- Two of these per mulcher, 300 a year, join the tractor headstock's feet to the deck.
- Datum: the corner where the deck's top meets the front face of an upright wall, 80 mm high. x runs forward, z up.
- The deck runs on to x = 216.
- A removable platform, 10 mm thick, is bolted down on top of the wall. Its front edge is flush with the wall's front face.
- A headstock foot lies flat against the part's outer side. It has four M16 threads at x = 101 and 143, z = 24 and 64; the bolts come from the inner side.
- Worst load, with the machine raised on a rough track: about 17 kN per bolt, in the plane of the foot.
- Outdoors: mud, pressure washing.

The foot's load lies in one upright plane, so a single flat plate in that plane carries it straight into the deck and the wall. I cut it from 10 mm S355 by laser and weld it along its lower edge and its rear end.

- **Thickness:** 17 kN on a 16 mm bolt in 10 mm plate gives 106 MPa of bearing pressure.
- **Holes:** four of 17.5 mm, clearance for M16, as the threads are in the foot.
- **Height:** 82 mm leaves 9 mm of metal above the upper holes. But it also stands 2 mm above the wall, where a square corner would meet the platform's front edge with no gap, and a coat of powder or a small error in the wall's fold could keep the platform from seating. So the top rear corner has a bevel of 5 x 5 mm: that leaves 3 mm in front of the platform's lower edge, and 77 mm of height to weld to the wall, with the seam ending below the platform.
- **Length:** 210 mm, so the weld runs well past the front bolts and stops 6 mm short of the deck's edge. The top slopes down to 25 mm beyond the bolts, where little load is left.

There is also a 17 mm hole near the wall. The plate is powder coated after welding.

The part in CadQuery (millimetres):

```python
"""Deck rib, drawn lying flat: x runs forward from the wall, y is the height above the deck, and z is the thickness."""

import cadquery as cq

CLEAR = {6: 6.6, 8: 9, 10: 11, 12: 13.5, 16: 17.5}
DECK_Z = 166
PLATE_T = 10
RIB = [(0, 0), (210, 0), (210, 25), (170, 82), (5, 82), (0, 77)]  # the bevel at the rear clears the platform's front edge
RIB_ROUND, RIB_ROUND_R = (170, 82), 10
RIB_EYE, RIB_EYE_D = (45, 55), 17
PLATFORM_X = 234
ARCH_X = 356
FOOT_PLATE_Z = 172
FOOT_BOLTS = [(x, z) for x in (-21, 21) for z in (18, 58)]


result = (
    cq.Workplane("XY")
    .polyline(RIB)
    .close()
    .extrude(PLATE_T)
    .edges(cq.selectors.NearestToPointSelector((*RIB_ROUND, PLATE_T / 2)))
    .fillet(RIB_ROUND_R)
    .faces(">Z")
    .workplane(origin=(0, 0, 0))
    .pushPoints([(x + ARCH_X - PLATFORM_X, z + FOOT_PLATE_Z - DECK_Z) for x, z in FOOT_BOLTS])
    .hole(CLEAR[16])
    .pushPoints([RIB_EYE])
    .hole(RIB_EYE_D)
)
```
